We need the hub that carries the track's drive sprocket on its shaft; 400 a year, outdoors in mud.

Measure along the shaft from the track's middle. The toothed ring is 20 mm thick and sits at ±10. A drum lies against each side of it, with a 10 mm web, so the stack runs from -20 to +20. All three have a 42.3 mm bore and six 9 mm holes on a 62 mm circle, for M8 screws put in from the -20 side. Outside its web each drum is hollow, 116 mm across.

The shaft is 25 mm with a key 8 × 7 × 56. Spacer sleeves, 32 mm across, locate the assembly at ±32. Peak torque is 180 N m either way. The sprocket must be replaceable without scrapping the hub.

The hub is a barrel with one flange, turned from C45 bar. The barrel is 42 mm across and centres ring and drums. The flange, 78 across and 12 thick, lies inside one drum's hollow from 20 to 32, so nothing stands out past the spacers at ±32.

Six M8 threads in the flange clamp the whole stack. At about 15 kN each and friction 0.12 they hold 6 × 15 × 0.12 × 31 = 335 N m, so the torque passes by friction and the screws aren't sheared.

The key sees 180 / 0.0125 = 14.4 kN, about 100 MPa on its flank once the chamfer is taken off. The broached keyway runs the full length and leaves 5.2 mm of wall outside it. Zinc plating keeps rust out; the seats are masked so that they stay to size.

CAD program (CadQuery, mm):

```python
"""Sprocket hub. The sprocket is screwed to its flange between the two drums that carry the belt."""

import cadquery as cq

WHEEL_V = 32
SHAFT_D = 25
SPROCKET_T = 20
DRUM_T, DRUM_SEAT, DRUM_CIRCLE, DRUM_FLANGE = 10, 42, 62, 78

KEY_W = 8
KEY_TOP = 15.8
DRUM_V = SPROCKET_T / 2 + DRUM_T


def turned(points):
    """Revolves a half section, given as (diameter, z), about Z."""
    section = cq.Workplane("XZ").polyline([(d / 2, z) for d, z in points]).close()
    return section.revolve(360, (0, 0, 0), (0, 1, 0))


piece = turned([(SHAFT_D + 1, -WHEEL_V), (DRUM_SEAT - 2, -WHEEL_V), (DRUM_SEAT, 1 - WHEEL_V), (DRUM_SEAT, DRUM_V), (DRUM_FLANGE, DRUM_V), (DRUM_FLANGE, WHEEL_V - 2),
                (DRUM_FLANGE - 4, WHEEL_V), (SHAFT_D + 1, WHEEL_V), (SHAFT_D, WHEEL_V - 0.5), (SHAFT_D, 0.5 - WHEEL_V)])

drum_screws = (
    cq.Workplane("XY", origin=(0, 0, DRUM_V))
    .polarArray(DRUM_CIRCLE / 2, 0, 360, 6)
    .circle(8 / 2)  # M8
    .extrude(WHEEL_V - DRUM_V)
)
keyway = cq.Workplane("XY").center(KEY_TOP / 2, 0).rect(KEY_TOP, KEY_W).extrude(WHEEL_V, both=True)

result = piece.cut(drum_screws).cut(keyway)
```
